This plate joins the top of a pickup's front strut to the frame tower. Positions are from its centre.

- Above: a flat tower face with a 70 mm central hole. Three M10 studs, 10.5 mm thick before their knurls are rolled, stand at 0, 120 and 240° on a 116 mm circle, heads below.
- Below: a spring seat pushes up with 18 kN on a ring 89 to 96 mm across. Its two pegs, 12.8 mm thick and 6 mm high, stand at radius 40 mm and ±50°. They must not touch the tower.
- Centre: a 20 mm sleeve passes through, with at least 3 mm of rubber round it. Rubber cushions 55 mm across press on both faces.
- The sleeve's rod pulls the centre down with 7.5 kN whenever the wheel hangs. Hard drops are estimated at up to 55 kN.
- Room: 160 mm across.
- Salt and stones; 20,000 a year.

The centre is pulled down while the outside is held, so the plate works in bending. I use 10 mm S355, blanked in one stroke with its bore and peg holes, then drilled for the studs and coated.

Under the steady pull, 7,500 × (46 - 20) / π over a section of 98.5 × 10² / 6 gives about 38 MPa on average. Hard drops set the thickness: there the studs hold the plate, and its whole section yields near 355 × 98.5 × 10² / 4 × π / (58 - 20) = 72,300 N. A 7 mm plate gives 35 kN by the same sum, misses the 55 kN by about 20 kN and would stay bent. At 10 mm the surface still begins to yield near 48 kN, so the hardest drops may leave a slight set. A rig test should confirm both figures.

The thickness asks something of the neighbours. The sleeve's designer is asked for 32 mm of length, 3 mm more than a 7 mm plate needs. The cushions' designer is asked for a 5 mm neck on each in the bore, 1.5 mm more, or the middle of the sleeve has no rubber round it.

The 140 mm diameter leaves 6.8 mm of steel outside each stud hole. That is too narrow to pierce beside in 10 mm steel, so those holes are drilled, then reamed to 10.4 mm, 0.1 mm under the stud before its knurl is rolled. The 28 mm bore leaves 4 mm for rubber round the sleeve. The peg holes are 13.5 mm, so the cast seat drops in, and the 6 mm pegs stay below the top face.

The part in CadQuery (millimetres):

```python
"""Top plate."""

import math
import cadquery as cq

PLATE_D = 140
PLATE_T = 10  # for hard drops of 55 kN; 7 would yield right through at 35 kN
PLATE_BORE = 28
STUD_CIRCLE = 116
STUD_KNURL_D = 10.5
KNURL_GRIP = 0.1  # on the stud before its knurl is rolled; the crests then stand 0.35 further across and cut into the plate
PEG_HOLE = 13.5
PEG_RADIUS = 40
PEG_SPREAD = 50


def polar(radius, angle):
    return radius * math.cos(math.radians(angle)), radius * math.sin(math.radians(angle))


STUDS = [polar(STUD_CIRCLE / 2, 120 * k) for k in range(3)]
PEGS = [polar(PEG_RADIUS, side * PEG_SPREAD) for side in (-1, 1)]

result = (
    cq.Workplane("XY")
    .circle(PLATE_D / 2)
    .circle(PLATE_BORE / 2)
    .pushPoints(STUDS)
    .circle((STUD_KNURL_D - KNURL_GRIP) / 2)
    .pushPoints(PEGS)
    .circle(PEG_HOLE / 2)
    .extrude(PLATE_T)
)
```
